We need the round wall between a microwave cavity and the waveguide ring that surrounds it. It must let 300 W at 2455 MHz into the cavity from many sides.

Take the cavity floor as z = 0 and the feed's direction as 0°. The wall stands on the floor and meets a top plate at z = 86 mm, whose opening is 78 mm. Inside, a seat ring of 77.8 mm outside diameter stands on the floor, 10 mm high, and must stay covered. A liner of 77.2 mm slides in above it.

The waveguide ring reaches out to a radius of 78.5 mm. The wave enters at 0° and runs round to a reflector at 312°; another reflector at 336° shuts off the short way. Floor, top and reflectors are stainless sheet and will be joined tightly to this wall. Expect solvent vapour. Volume: 200 a year.

The wall has to pass the wave evenly, conduct, and join to stainless neighbours, so I use 304 sheet, 1.5 mm thick. The current runs in a skin of about 9 µm, so strength and welding set the thickness.

Seven upright slots of 62 x 6 mm admit the wave. Half a wavelength at 2455 MHz is 61 mm, so each slot is close to resonance. They stand 42° apart from 40° to 292°, and the last is 20° before the reflector. Centred at z = 43, they run from 12 to 74 mm, which leaves the seat ring covered and a closed band at both ends.

The blank is rolled plain to a 78 mm bore and welded shut, and the slots are then laser-cut with the tube in a rotary chuck. Cut in the flat, they would leave only 24 of the 86 mm to take the bend, so the blank would kink at each slot and stay flatter between. A strip left quite flat there would stand 1.6 mm into the bore, and the liner has only 0.4 mm of room. The seam goes at 0°, where the nearest slot is 40° away. It is dressed flush inside, since the seat ring clears the wall by only 0.1 mm. How evenly the slots share the power is to be measured.

The part in CadQuery (millimetres):

```python
"""Cavity wall. The cavity floor, z = 0 in the brief, lies at z = 96 here; the feed is toward +x."""

import math
import cadquery as cq

SKIN = 1.5
CAVITY_R = 39
CAVITY_Z = 96
GUIDE_H = 86
GUIDE_Z = CAVITY_Z + GUIDE_H / 2
SLOT_ANGLES, SLOT_W, SLOT_L = [40 + 42 * k for k in range(7)], 6, 62
UP = (0, 0, 1)


def polar(r, degrees):
    return r * math.cos(math.radians(degrees)), r * math.sin(math.radians(degrees))


wall = (
    cq.Workplane("XY", origin=(0, 0, CAVITY_Z))
    .circle(CAVITY_R + SKIN)
    .circle(CAVITY_R)
    .extrude(GUIDE_H)
)
for angle in SLOT_ANGLES:
    slot = (
        cq.Workplane(cq.Plane((0, 0, GUIDE_Z), UP, (*polar(1, angle), 0)))
        .slot2D(SLOT_L, SLOT_W)
        .extrude(CAVITY_R + 2 * SKIN)
    )
    wall = wall.cut(slot)

result = wall
```
